- Finger grip of a captive thumbscrew at the back of a network plug, reached from behind among cables.
- Datum: the plug's rear seat, a flat spot 5.6 across with a 3.2 hole in it. The grip bears here and stops the screw from going forward.
- Shaft, measured back from the datum: 2.5 shank to 4; M2.5 x 0.45 thread from 5 to 10; a 1.9 point with a 118 degree cone, cut off flat at 0.8 across and ending at 12.
- Beside it: a cable boot 9 across, its axis 9.9 away, reaching 11.25 behind the datum.
- Torque up to 0.6 N m, which presses the grip on its seat with about 1,000 N.
- It must not come off the shaft when the screw is undone.
- 800,000 a year.

Fingers need length here, since the boot crowds the first 11.25 mm. I make the grip 33.5 long, so 22 mm stand clear behind the boot, and 5.5 across, which fits the 5.6 seat.

It is a plain round part with a blind hole, so one set-up on a bar lathe drills, taps, knurls, domes and parts it off. The material is free-cutting steel, 11SMnPb30, plated with nickel.

The front edge has a small 0.2 chamfer, which leaves 12.5 mm² on the seat, or 80 MPa at 1,000 N. The 3.0 countersink stays inside the seat's own hole and costs no area.

The first 4.5 mm of the hole is 2.6 across and steadies the 2.5 shank, so side loads don't fall on the thread. The thread runs to 10.8, past the end of the shaft's, so the point bottoms first on the drill's cone. That lock, with retaining compound, holds when the screw is undone. The rear end is rounded to 2.2 mm for the fingers.

The part in CadQuery (millimetres):

```python
"""Screw grip. Diamond knurled from end to end. It is screwed on until the shaft bottoms, at 0.7 N m, with retaining compound on the shaft's shank and thread."""

import math
import cadquery as cq

GRIP_D, GRIP_L, GRIP_END_R, GRIP_EDGE = 5.5, 33.5, 2.2, 0.2
GRIP_HOLE, GRIP_HOLE_L, GRIP_CENTRE, GRIP_SEAT = 2.6, 4.5, 3, 12
TAIL_D = 2.5
TAIL_PITCH = 0.45
TAP_L = 10.8
TAP_DRILL = TAIL_D - TAIL_PITCH
DOG_TIP = 0.8
DRILL_SLOPE = math.tan(math.radians(31))
GRIP_FLOOR = GRIP_SEAT + DOG_TIP / 2 * DRILL_SLOPE

hole, tap, drill = GRIP_HOLE / 2, TAIL_D / 2, TAP_DRILL / 2
lead = (GRIP_CENTRE / 2 - hole) / math.tan(math.radians(30))

bore = (
    cq.Workplane("XZ")
    .polyline([
        (0, 0), (GRIP_CENTRE / 2, 0), (hole, lead), (hole, GRIP_HOLE_L), (tap, GRIP_HOLE_L), (tap, TAP_L), (drill, TAP_L),
        (drill, GRIP_FLOOR - drill * DRILL_SLOPE), (0, GRIP_FLOOR),
    ])
    .close()
    .revolve(360, (0, 0, 0), (0, 1, 0))
)

grip = (
    cq.Workplane("XY")
    .circle(GRIP_D / 2)
    .extrude(GRIP_L)
    .faces(">Z").edges().fillet(GRIP_END_R)
    .faces("<Z").edges().chamfer(GRIP_EDGE)
    .cut(bore)
)

result = grip
```
